Two of these, closed round a robot arm's connection, hold its toothed faces together, and a fitter must be able to take them off on site with one key. The faces carry V lips 124 mm across with 30° flanks; together the lips are 5.4 mm wide at the tip and 3 mm high. A foam band 1.5 mm thick lies on the tips and should be squeezed to 1 mm. The recess round the lips is 14 mm wide, and a rubber ring covers it from 148.4 mm diameter outward. The stretched arm bends the connection with 290 N m, and the drive can twist it with 330 N m. Six are used per arm, 24,000 a year.

A half ring is bent from flat 6061 bar, aged, and grooved on the lathe, which wastes less than cutting it from plate. Both halves are the same: one end takes an M5 screw's head, the other its partner's thread, 13 mm deep. They stop 1.2 mm apart, so the screws always pull on the lips.

At 6 N m a screw pulls 6 kN. The 30° groove makes about π × 6/tan 38.5° = 24 kN of it along the axis, with friction at 0.15. Bending asks 2 × 290/0.0585 = 9.9 kN. Peak twist on the 30° teeth can add 330/(0.0585 × tan 30°) = 9.8 kN. The two together ask 19.7 kN, for which 4 N m, with its 16 kN, would be too little. They still need a proof test at 6 N m.

The bar is 14 mm deep and 13 mm wide. Beside the 9.2 mm head pocket two webs of 1.9 mm remain: 6000/(2 × 1.9 × 14) = 113 MPa of direct pull at most. The groove's floor leaves the foam its 1 mm.

The model, in FreeCAD:

```python
"""Large clamp half."""

import math
import FreeCAD as App
import Part
from FreeCAD import Vector

PITCH = {2: 0.4, 3: 0.5, 4: 0.7, 5: 0.8, 6: 1.0, 8: 1.25}
CLEARANCE = {2: 2.4, 3: 3.4, 4: 4.5, 5: 5.5, 6: 6.6, 8: 9}


def tan(angle):
    return math.tan(math.radians(angle))


FLANK = 30  # of face teeth, V lips and clamps
V_TIP = 2.7
CLAMP_BAR, CLAMP_GAP, CLAMP_SEAT, CLAMP_SCREW_OUT, CLAMP_THREAD, CLAMP_POCKET = 14, 1.2, 8, 6, 13, 9.2
CLAMP_PLAY = 0.5
BAND_SEAT = 1

r, band, flat_ring, v_tip = 75.5, 14, 1.3, 62


def half_section(points):
    """The sketch of a turned piece, from its (radius, height) corners."""
    corners = [Vector(x, 0, z) for x, z in points]
    return Part.Face(Part.makePolygon(corners + corners[:1]))


def drill(shape, place, direction, diameter, depth):
    return shape.cut(Part.makeCylinder(diameter / 2, depth, place, direction))


def tap(shape, place, direction, size, depth, run_out=2):
    """Blind threads, with the core hole deeper by the run-out, in pitches."""
    shape = drill(shape, place, direction, size, depth)
    return drill(shape, place, direction, size - PITCH[size], depth + run_out * PITCH[size])


def clamp_profile():
    half, inner, groove = band / 2 - CLAMP_PLAY, r - flat_ring - CLAMP_BAR, v_tip + BAND_SEAT
    flank = lambda radius: V_TIP + (v_tip - radius) * tan(FLANK)
    upper = [(r - flat_ring, half), (inner, half), (inner, flank(inner)), (groove, flank(groove))]
    return upper + [(x, -z) for x, z in reversed(upper)]


def clamp_pocket(screw):
    w = CLAMP_POCKET / 2
    start, end = screw + Vector(0, 0, w), screw + Vector(0, 0, -w)
    out = Vector(8, 0, 0)
    arc = Part.Arc(start, screw + Vector(-w, 0, 0), end).toShape()
    sides = Part.makePolygon([end, end + out, start + out, start])
    return Part.Face(Part.Wire([arc] + sides.Edges))


def make_clamp_half():
    """One end takes a screw's head, the other its partner's thread."""
    clamp_screw = Vector(v_tip + CLAMP_SCREW_OUT, CLAMP_SEAT, 0)
    clamp_thread = Vector(-v_tip - CLAMP_SCREW_OUT, CLAMP_GAP / 2, 0)

    half = half_section(clamp_profile()).revolve(Vector(0, 0, 0), Vector(0, 0, 1), 180)
    half = half.cut(Part.makeBox(2 * r, 1 + CLAMP_GAP / 2, 2 * band, Vector(-r, -1, -band)))
    half = drill(half, clamp_screw, Vector(0, -1, 0), CLEARANCE[5], CLAMP_SEAT)
    half = half.cut(clamp_pocket(clamp_screw).extrude(Vector(0, r, 0)))
    return tap(half, clamp_thread, Vector(0, 1, 0), 5, CLAMP_THREAD)


result = make_clamp_half()
Part.show(result)
```
